Operators steer our lifting head by a handlebar, a 20 mm steel tube held only at its middle. Design the fixed half of its holder. A separate cap closes it from the front with two M5 screws, 15 mm above and 15 mm below the tube's axis.

From that axis, x ahead and z up: a flat plate lies at z = -31, with holes for M5 screws from below at x = -24 and x = 14. A sheet cover is slid over the plate from behind before the tube goes in; its slot leaves 22 mm of width for your part.

A hand may push or pull one grip with 150 N, 160 mm from the middle, in any direction. 120 a year, indoors.

The tube must go in after the cover, so the holder is split upright through the tube's axis and this half stands behind it. I mill it from 6061, 20 mm wide, which leaves the cover's slot 1 mm on each side.

An upright 16.5 mm thick holds half of the 20 mm bore, with 7 mm of metal behind the tube. It ends 0.5 mm short of the axis, so that the cap can pinch. Its two M5 threads run right through.

The foot is 7 mm thick and 56 mm long and reaches forward under the tube, so that both plate screws find thread. The hard case is a vertical push on one grip: 150 N × 0.16 m = 24 N m tilts the holder over its narrow side. With a lever of 10 mm that is 2.4 kN, or 1.2 kN for each M5, less than their tightening force. The plate's threads have 1.4 diameters of depth.

The part in OpenSCAD (millimetres):

```openscad
// Bar clamp.

$fn = 96;

BOX_ROOF = 224;
BAR_Z = 255;
BAR_D = 20;
CLAMP_W = 20;
CLAMP_HALF = 17;
CLAMP_GAP = 1;
CLAMP_TOP = 277;
CLAMP_FOOT = [-31, 25, 7];  // back, front, thickness
CLAMP_SCREWS = 15;
CLAMP_BOLTS = [-24, 14];
SIDES = [1, -1];

CLAMP_BASE = BOX_ROOF - BAR_Z;
CLAMP_CROWN = CLAMP_TOP - BAR_Z;
THREAD_D = 5;
FILLET = 3.2;
eps = 0.01;

// A through hole along +z, open at both ends.
module tapped(m, depth) {
    translate([0, 0, -eps])
        cylinder(d = m, h = depth + 2 * eps);
}

module clamp_holes() {
    for (k = SIDES)
        translate([-CLAMP_GAP / 2, 0, k * CLAMP_SCREWS])
            rotate([0, -90, 0])
                tapped(THREAD_D, CLAMP_HALF - CLAMP_GAP / 2);
    for (x = CLAMP_BOLTS)
        translate([x, 0, CLAMP_BASE])
            tapped(THREAD_D, CLAMP_FOOT[2]);
}

// Sketch x and y are the piece's x and z.
module clamp_outline() {
    back = CLAMP_FOOT[0];
    front = CLAMP_FOOT[1];
    foot = CLAMP_BASE + CLAMP_FOOT[2];
    difference() {
        // Rounds the inner corners between foot and upright.
        offset(r = -FILLET) offset(delta = FILLET)
            polygon([
                [back, CLAMP_BASE],
                [front, CLAMP_BASE],
                [front, foot],
                [-CLAMP_GAP / 2, foot],
                [-CLAMP_GAP / 2, CLAMP_CROWN],
                [-CLAMP_HALF, CLAMP_CROWN],
                [-CLAMP_HALF, foot],
                [back, foot]
            ]);
        circle(d = BAR_D);
    }
}

difference() {
    rotate([90, 0, 0])
        linear_extrude(height = CLAMP_W, center = true)
            clamp_outline();
    clamp_holes();
}
```
